A solar toy robot wears its power supply on its head: this piece holds a 40 x 25 x 2.5 mm panel flat to the sky, long side fore and aft, on foam tape 1 mm thick. It sits on two upright pegs of the face, 3.8 mm across and 3.2 high, 18 mm apart, and must cover the face's top, which is 32 mm wide. The panel arrives soldered by two 0.6 mm leads to a motor 6 mm across and 14 long, which has to pass down through the piece, and no pull may reach the solder. Children push it on and off and may press it with 20 N, in sun that warms it to 60 °C; the maker's tools have no slides, and 100,000 a year are needed. The kit builds other models too, whose mounts snap in under this piece.

The panel decides the plan. A well 25.8 mm wide gives it 0.4 mm a side, and at up to 44.8 mm long it leaves room for the leads at one end. Round it the helmet grows to about 53 x 41 mm and 20 high, with 1.15 mm walls in ABS. In front of the well, a solid bar would be about 4 mm thick and 3.5 high. That is three times the wall and would sink at the brow, so this bar is cored from below, 2 mm deep, which leaves about 1.2 to 1.6 mm all round. The core bends round the well's front corners, where its tip is less than half a millimetre wide; at 2 mm high it can be. Above each eye a solid lump would be about 3.5 mm thick and 4.3 high, so a core runs 3 mm up into it and leaves about 1.1 to 1.6 mm, and 0.9 behind the eye's recess. Behind the well a straight back wall would leave a bar 2.9 mm thick and 3 high; so the well's back wall follows the helmet's back, 1.2 mm inside it.

The well's deck has three windows. Each lets the 6 mm motor through, and the foam sits on solid deck beside them. At the rear window two slots 0.55 mm wide grip the 0.6 leads. That squeeze of 0.05 mm, over a deck 1.15 thick, holds only about half a newton, and a child's tug would slide the lead through to the solder. So each lead has a knot just above its slot: about 1.8 mm thick, it can't pass, and the 4 mm behind the panel has room for it. The panel's supplier ties it before soldering, 20 mm from the panel's solder, so that the lead stays slack above the knot.

Two round posts under the deck take the face's pegs. Each bears on three crush ribs over 3 mm, pressing 0.05, so a child can push the helmet on and pull it off. Cross ribs stiffen the deck, and one runs through both posts, where a push on the head arrives.

The tool opens up and down. Posts, ribs and well all point that way, and the windows open straight through. Only the beads of the four clips under the deck, which hold the other models' mounts, lie across it: they stand just 0.2 mm proud, so as to strip off the core.

The part in build123d (millimetres):

```python
"""Helmet, drawn in its place on the robot: z is the height above the floor, x = 0 the middle, and the robot faces -y."""

import math
from build123d import *

WALL = 1.15
DRAFT = 1.0
SLIGHT = 0.7  # draft of ribs, pegs and bores
GRIP = 0.05  # press fits that a child opens and shuts: the peg flattens the points of the crush ribs
RIBS, RIB_TIP, FLUTE = 3, 0.04, 0.06  # pointed crush ribs of a socket: count, width at the tip, and the gap round the peg between them
KEY_HALF = 48  # half the angle that the flat of a keyed peg spans
LAND = 3.0  # straight length of a press fit
LEAD = 0.3  # lead-in chamfers
BEAD = 0.22  # catches that strip out of the mould


def polar(radius, angle, about=(0, 0)):
    return about[0] + radius * math.cos(math.radians(angle)), about[1] + radius * math.sin(math.radians(angle))


def bearing(a, b):
    """Direction from a to b, in degrees."""
    return math.degrees(math.atan2(b[1] - a[1], b[0] - a[0]))


RIM_Z, CREASE_Z, DECK_Z = 84.7, 95.6, 99.3
HELMET = {  # height: half plan from the front to the back
    RIM_Z: [(0, -25.2, 55), (18.7, -19.6, 1.6), (20.6, -8, 8), (19.8, 14, 120), (17.7, 29.4, 2.5), (0, 31.8, 90)],
    95: [(0, -23.7, 53), (18.1, -18.1, 1.6), (20.2, -7.6, 8), (19.45, 14, 120), (17.4, 29, 2.5), (0, 31.4, 88)],
    106: [(0, -20.8, 48), (16.7, -15.3, 1.6), (19.7, -7, 8), (19.05, 14, 120), (17, 28.4, 2.5), (0, 30.8, 86)],
}
ROOF_SLOPE = 25
ROOF = [(20.2, -30), (20.2, -2, 150), (19.4, 16, 150), (18.4, 36)]
CROWN_LINE = [(-30, 80), (36, 80), (36, 99.6), (16, 104.2, 50), (4.8, 105.05, 1.2), (2.3, 102.3, 0.6), (-30, 101.3)]
HELMET_CEILING = [(-30, 80), (36, 80), (36, 98), (17, 102.3), (5.2, 103.7), (2.3, 100.5), (-30, 99.9)]  # rises with the crown above the eyes
RIM_LINE = [(-32, RIM_Z), (2.5, RIM_Z, 2), (6, 87.6, 2), (15, 87.8, 2), (20.8, 94.2, 1.2), (27.5, 92.2), (38, 92.2)]
REAR_NOTCH, REAR_NOTCH_Y = [(-7.5, 90), (7.5, 90), (7, 95), (-7, 95)], 27.5
PINCH = 0.55
WELL = (12.9, -15.7, 28.1)  # half width, front, back at the sides
WELL_BOW = (0, 29.9, 85)  # the well's back follows the helmet's, a wall inside it
WINDOWS = [(10.5, -13.2, -3), (6.7, 4, 13.5), (6.7, 16.5, 27)]  # half width, front, back
HEAD_SOCKET, HEAD_SOCKET_D = (9, 0.5), 3.8
CROSS_RIBS = [(HEAD_SOCKET[1], 93), (15, 95.5)]  # y, lower edge
FRONT_CLIP_X, REAR_CLIP, WIRE_CLIP = 2.6, (8.2, 21), (5.3, 25.2)
BROW = [(98.7, 5.1, -20.15), (102.4, 6.7, -18)]  # z, half width, y
EYE = [(7.2, 102.4), (4.8, 99.9), (5.9, 97.3), (8.7, 97.3), (9.7, 99.9)]
GROOVE_Y, RIM_NOTCH, RIM_NOTCH_D = 8.8, (-1.5, RIM_Z), 2.4
FACE_TOP = 89.3


def at_x(x):
    """Sketch plane across the robot; points are (y, z)."""
    return Plane.YZ.offset(x)


def at_y(y):
    """Points are (x, z); the normal is -y."""
    return Plane.XZ.offset(-y)


def at_z(z):
    """Points are (x, y)."""
    return Plane.XY.offset(z)


def corners(points):
    """Each corner with its radius, the directions into and out of it, and which way round the outline runs."""
    spots = [Vector(*p[:2]) for p in points]
    sense = math.copysign(1, sum(a.cross(b).Z for a, b in zip(spots, spots[1:] + spots[:1])))
    for k, p in enumerate(points):
        into, out = (spots[k] - spots[k - 1]).normalized(), (spots[(k + 1) % len(spots)] - spots[k]).normalized()
        yield spots[k], p[2] if len(p) > 2 else 0, into, out, sense


def inset(points, by):
    """The outline moved inward, its corner radii following."""
    moved = []
    for spot, radius, into, out, sense in corners(points):
        inward = Vector(0, 0, sense).cross(into + out) / (1 + into.dot(out))
        convex = math.copysign(1, into.cross(out).Z * sense)
        moved.append((spot.X + by * inward.X, spot.Y + by * inward.Y, radius and max(radius - convex * by, 0.25)))
    return moved


def sketch(points, plane):
    """A face from corners (a, b) or rounded corners (a, b, radius)."""
    runs = []
    for spot, radius, into, out, _ in corners(points):
        half = math.acos(max(-1, min(1, into.dot(out)))) / 2
        reach = radius * math.tan(half)
        middle = spot + (out - into).normalized() * radius * (1 / math.cos(half) - 1) if radius else None
        runs.append((spot - into * reach, middle, spot + out * reach))
    edges = []
    for (start, middle, end), following in zip(runs, runs[1:] + runs[:1]):
        if middle is not None:
            edges.append(Edge.make_three_point_arc(start, middle, end))
        edges.append(Edge.make_line(end, following[0]))
    return onto(plane, edges)


def onto(plane, edges):
    """The face that these edges bound, laid on the plane and facing as it does."""
    face = Face(Wire(edges))
    return plane * (face if face.normal_at().Z > 0 else -face)


def tapered(points, plane, amount, draft=DRAFT):
    """The two sections of a drafted extrusion."""
    return [sketch(points, plane), sketch(inset(points, abs(amount) * math.tan(math.radians(draft))), plane.offset(amount))]


def disc(centre, d, plane):
    return onto(plane, [Edge.make_circle(d / 2, Plane((*centre, 0)))])


def coned(centre, d, plane, amount, draft=SLIGHT):
    """The two sections of a drafted peg or bore."""
    return [disc(centre, d, plane), disc(centre, d - 2 * abs(amount) * math.tan(math.radians(draft)), plane.offset(amount))]


def ribbed(centre, d, plane, flat=None, grip=GRIP, gap=FLUTE):
    """The socket for a peg of diameter d, which bears only on its pointed ribs; flat is the direction of a key face, which takes the place of one rib."""
    wall, point = d / 2 + gap, (d - grip) / 2
    tip, foot = math.degrees(RIB_TIP / 2 / point), math.degrees((RIB_TIP / 2 + wall - point) / wall)
    key = math.degrees(math.acos(d / 2 * math.cos(math.radians(KEY_HALF)) / wall))
    halves, step, edges = [foot if flat is None else key, *[foot] * (RIBS - 1)], 360 / RIBS, []
    for k, half in enumerate(halves):
        at, following = (flat or 0) + k * step, halves[(k + 1) % RIBS]
        rib = [polar(r, at + angle, centre) for r, angle in ((wall, -half), (point, -tip), (point, 0), (point, tip), (wall, half))]
        if half == key:
            edges.append(Edge.make_line(rib[0], rib[-1]))
        else:
            edges += [Edge.make_line(*rib[:2]), Edge.make_three_point_arc(*rib[1:4]), Edge.make_line(*rib[3:])]
        edges.append(Edge.make_three_point_arc(rib[-1], polar(wall, at + step / 2, centre), polar(wall, at + step - following, centre)))
    return onto(plane, edges)


def oblong(centre, a, b, radius=0, angle=0):
    spots = [(-a / 2, -b / 2), (a / 2, -b / 2), (a / 2, b / 2), (-a / 2, b / 2)]
    return [(*polar(math.hypot(*p), bearing((0, 0), p) + angle, centre), radius) for p in spots]


def span(a0, a1, b0, b1, radius=0):
    return [(a0, b0, radius), (a1, b0, radius), (a1, b1, radius), (a0, b1, radius)]


def both_sides(half):
    return half + [(-p[0], *p[1:]) for p in half[::-1] if p[0]]


def lead_in(centre, d, plane, way):
    """The chamfer at the mouth of a bore that runs from the plane along way (1 or -1)."""
    return [disc(centre, d + 2 * LEAD, plane), disc(centre, d - 0.2, plane.offset(way * (LEAD + 0.1)))]


def border(faces, others):
    """The edges along which these faces meet the others."""
    beyond = {edge for face in others for edge in face.edges()}
    return [edge for face in faces for edge in face.edges() if edge in beyond]


def helmet_body(by=0.0):
    """The helmet's outside; by gives the hollow inside it."""
    roof = inset(both_sides(ROOF), by * 1.1)
    lean = math.tan(math.radians(ROOF_SLOPE))
    with BuildPart() as body:
        loft([sketch(inset(both_sides(plan), by), at_z(z)) for z, plan in HELMET.items()])
        loft([sketch([(x - math.copysign(lean, x) * (z - CREASE_Z), y, r) for x, y, r in roof], at_z(z)) for z in (RIM_Z - 1, 107)], mode=Mode.INTERSECT)
    return body.part


half, front, back = WELL
under = DECK_Z - WALL
with BuildPart() as hollow:
    add(helmet_body(WALL))
    extrude(sketch(HELMET_CEILING, at_x(0)), 25, both=True, mode=Mode.INTERSECT)
    # the hollow runs up round the well's front and sides, and leaves a wall behind the brow facet
    loft(tapered(span(-half - WALL - 0.1, half + WALL + 0.1, front - WALL - 0.1, 40, 2), at_z(104), under - 104), mode=Mode.SUBTRACT)
    loft([sketch(span(-half, half, -26, y + 1.2 * WALL), at_z(z)) for z, _, y in BROW], mode=Mode.SUBTRACT)
    for y, z in CROSS_RIBS:
        loft(tapered(span(-25, 25, y - 0.65, y + 0.65), at_z(103), z - 103, SLIGHT), mode=Mode.SUBTRACT)
with BuildPart() as helmet:
    add(helmet_body())
    extrude(sketch(CROWN_LINE, at_x(0)), 25, both=True, mode=Mode.INTERSECT)
    fillet(border([f for f in helmet.faces() if f.normal_at().Z > 0.6], [f for f in helmet.faces() if 0 < f.normal_at().Z < 0.6]), 0.5)
    extrude(sketch([*RIM_LINE, (38, 80), (-32, 80)], at_x(0)), 25, both=True, mode=Mode.SUBTRACT)
    extrude(disc(RIM_NOTCH, RIM_NOTCH_D, at_x(0)), 25, both=True, mode=Mode.SUBTRACT)
    add(hollow.part, mode=Mode.SUBTRACT)
    extrude(sketch(REAR_NOTCH, at_y(REAR_NOTCH_Y)), -6, mode=Mode.SUBTRACT)

    # well for the 40 x 25 panel, with windows in its deck
    loft(tapered(both_sides([(half, front, 0.6), (half, back, 0.6), WELL_BOW]), at_z(DECK_Z), 8, -2), mode=Mode.SUBTRACT)
    for x, y0, y1 in WINDOWS:
        extrude(sketch(span(-x, x, y0, y1, 1), at_z(DECK_Z)), -WALL - 0.1, mode=Mode.SUBTRACT)

    # brow facet, eyes and the seam down each cheek
    loft([sketch(span(-w, w, -26, y), at_z(z)) for z, w, y in BROW], mode=Mode.SUBTRACT)
    lean = math.tan(math.radians(ROOF_SLOPE))
    for way in (1, -1):
        eye = Face(Wire.make_polygon([(way * (19.5 - lean * (z - CREASE_Z) - 0.045 * (y - 7)), y, z) for y, z in EYE]))
        for out in ((0, 0, 1), (way, 0, 0)):
            extrude(eye, 6, dir=out, mode=Mode.SUBTRACT)
        loft([sketch(span(way * x, way * 23, GROOVE_Y - w, GROOVE_Y + w), at_z(z)) for z, x, w in ((86, 19.7, 0.35), (97.4, 19.25, 0.7))], mode=Mode.SUBTRACT)

        # sockets for the face, beaded clips for the other models' mounts, and a clip that grips each lead below its knot
        socket = (way * HEAD_SOCKET[0], HEAD_SOCKET[1])
        loft(coned(socket, HEAD_SOCKET_D + 2.6, at_z(under + 0.3), FACE_TOP - under - 0.3))
        extrude(ribbed(socket, HEAD_SOCKET_D, at_z(FACE_TOP)), LAND, mode=Mode.SUBTRACT)
        loft(coned(socket, HEAD_SOCKET_D - 0.2, at_z(FACE_TOP + LAND), under - FACE_TOP - LAND), mode=Mode.SUBTRACT)
        loft(lead_in(socket, HEAD_SOCKET_D, at_z(FACE_TOP), 1), mode=Mode.SUBTRACT)
        loft(tapered(oblong((way * FRONT_CLIP_X, HEAD_SOCKET[1]), 1.6, 4, 0.4), at_z(under + 0.3), -7.5))
        post = FRONT_CLIP_X - 0.6
        extrude(sketch([(way * x, under - z) for x, z in ((post, 5.4), (post - BEAD - 0.08, 6.1), (post, 6.9))], at_y(HEAD_SOCKET[1])), 1.4, both=True)
        loft(tapered(oblong((way * REAR_CLIP[0], REAR_CLIP[1]), 1.7, 6.4, 0.4), at_z(under + 0.3), -7.3))
        jaws = both_sides([(1.7, 90.9), (1.45 - BEAD, 92), (1.45, 92.7), (1.4, 94.9, 1.2)])
        extrude(sketch([(REAR_CLIP[1] + a, *b) for a, *b in jaws], at_x(way * REAR_CLIP[0])), 1.5, both=True, mode=Mode.SUBTRACT)
        x, y = WIRE_CLIP
        extrude(sketch(span(way * (x - 1.5), way * 7, y - 2, y + 1.9), at_z(DECK_Z)), -WALL)
        mouth = both_sides([(PINCH / 2, y + 0.5), (PINCH / 2, y - 1.3), (0.55, y - 2.1)])
        extrude(sketch([(way * x + a, b) for a, b in mouth], at_z(DECK_Z)), -WALL, mode=Mode.SUBTRACT)

result = helmet.part
```
